A cross-beam joins a drone's body to its landing legs, cargo beam and battery rails. Datum: centre of the underside, x across, y along, z up. Keep within 57 x 450 x 45 mm.

Above, a 4 mm plate has 6.6 mm holes at x = ±21.5, y = ±60 and ±180. Two M6 screw heads, 10 mm across and 6 mm high, hang from it at y = ±145.7, with x = -9.2 on one of the drone's two beams and 9.2 on the other. Below are:
- two leg feet, 56 mm wide, centred at y = ±177.2, with 6.6 mm holes 20 mm to each side in x and 27 mm in y
- four rails with 6.6 mm holes at x = 0, y = ±60 and ±128
- the cargo beam's ear, with 9 mm holes at x = ±14, y = 0.

The cargo pulls down with 1,600 N at the middle, and each leg pushes up with 900 N. Every gram counts. Outdoor use; 40 a year.

All the joints are screws into this part, so it needs deep thread at scattered points and little between them. I mill it from 6061 bar, 56 x 430 x 38 mm, with six pockets open at the top.

Solid webs stay at y = 0, ±60 and ±128, over the cargo and rail screws. The pockets between them are 48 mm wide and leave 4 mm walls. Over the legs the pockets narrow to 30 mm, so the 13 mm walls can hold the M6 threads from above and below. These pockets also clear the screw heads under the plate, by 0.8 mm. M6 threads are 14 mm deep and the M8 ones 18 mm. The pockets remove about 1.3 kg of 2.5 kg.

The weakest section is the pocket beside the middle. The 4 mm plate is too soft to hold the beam at y = ±60, and on the ground the cargo's pull goes to the legs, so I count the whole way to y = ±177: 800 N x 167 mm = 134 N m over 2,700 mm³: 50 MPa, about a fifth of the yield strength of 6061-T6. The 3 mm floor closes the underside, and without drains the pockets would hold nearly half a litre of rain that seeps in under the plate. So the four inner pockets have a 4 mm hole through the floor at x = 0, y = ±31 and ±94, and the outer two, whose floors the leg feet cover, a 4 mm hole through the end wall at x = 0, z = 4.5, which cuts 0.5 mm below the pocket's floor and leaves no lip. The drains at y = ±31 about triple the floor's 24 MPa at their edges, to some 70 MPa, a quarter of the yield. Pocket corners of 7 mm let a stout cutter reach the 35 mm depth.

The part in FreeCAD (millimetres):

```python
"""Gear beam."""

import math
import FreeCAD as App
import Part
from FreeCAD import Vector

ARM_Z = 688
GEAR_D = 30
SKID_Y = 302
LEG_LEAN = 12
PAD_W = 56
PAD_T = 4
PAD_HOLE = (20, 27)
BEAM_L, BEAM_H, BEAM_FLOOR, BEAM_R = 430, 38, 3, 7
BEAM_POCKETS = ((10, 53, 48), (67, 121, 48), (135, 211, 30))  # from, to, width
BEAM_DRAIN_D, BEAM_DRAIN_Y = 4, (31, 94)  # through the floor of the inner pockets
BEAM_DRAIN_Z, BEAM_DRAIN_DEEP = 4.5, 5  # through the end walls, as the leg feet cover the outer pockets' floors
BEAM_SCREW_X, BEAM_SCREW_Y = 21.5, (60, 180)
PACK_SCREW_Y = (60, 128)  # screws of the battery rails, on both sides of the middle
CARGO_SCREW = 14
PLATE_T, GAP = 4, 80
DECK = GAP / 2 + PLATE_T
PAD_Z = ARM_Z - DECK - BEAM_H - PAD_T
LEAN = math.radians(LEG_LEAN)
LEG_L = (PAD_Z - GEAR_D / 2) / math.cos(LEAN)
PAD_Y = SKID_Y - LEG_L * math.sin(LEAN)
PITCH = {3: 0.5, 4: 0.7, 5: 0.8, 6: 1, 8: 1.25, 12: 1.75}
CORE = {3: 2.5, 4: 3.3, 5: 4.2, 6: 5, 8: 6.8, 12: 10.2}
UP, DOWN = Vector(0, 0, 1), Vector(0, 0, -1)
BOTH = (-1, 1)


def corners(x, y):
    return [(sx * x, sy * y) for sx in BOTH for sy in BOTH]


def shifted(points, by):
    return [(x + by[0], y + by[1]) for x, y in points]


def bore(at, along, d, depth):
    return [Part.makeCylinder(d / 2, depth, at, along)]


def tapped(at, along, d, thread):
    return bore(at, along, d, thread) + bore(at, along, CORE[d], thread + 3 * PITCH[d])


def drill(body, bores):
    """Takes the holes out of the body."""
    return body.cut([tool for tools in bores for tool in tools])


BEAM_TOP = [p for y in BEAM_SCREW_Y for p in corners(BEAM_SCREW_X, y)]
BEAM_UNDER = [p for s in BOTH for p in shifted(corners(*PAD_HOLE), (0, s * PAD_Y))]
BEAM_RAILS = [(0, s * y) for s in BOTH for y in PACK_SCREW_Y]
BEAM_BORES = ([tapped(Vector(x, y, BEAM_H), DOWN, 6, 14) for x, y in BEAM_TOP]
              + [tapped(Vector(x, y, 0), UP, 6, 14) for x, y in BEAM_UNDER + BEAM_RAILS]
              + [tapped(Vector(s * CARGO_SCREW, 0, 0), UP, 8, 18) for s in BOTH]
              + [bore(Vector(0, s * y, 0), UP, BEAM_DRAIN_D, BEAM_FLOOR) for s in BOTH for y in BEAM_DRAIN_Y]
              + [bore(Vector(0, s * BEAM_L / 2, BEAM_DRAIN_Z), Vector(0, -s, 0), BEAM_DRAIN_D, BEAM_DRAIN_DEEP) for s in BOTH])


def make_pocket(y, width, length):
    box = Part.makeBox(width, length, BEAM_H, Vector(-width / 2, y - length / 2, BEAM_FLOOR))
    upright = [e for e in box.Edges if e.BoundBox.ZLength > BEAM_H / 2]
    return box.makeFillet(BEAM_R, upright)


def make_gear_beam():
    beam = Part.makeBox(PAD_W, BEAM_L, BEAM_H, Vector(-PAD_W / 2, -BEAM_L / 2, 0))
    pockets = [make_pocket(s * (start + end) / 2, width, end - start)
               for start, end, width in BEAM_POCKETS for s in BOTH]
    beam = beam.cut(pockets)
    return drill(beam, BEAM_BORES).removeSplitter()


result = make_gear_beam()
Part.show(result)
```
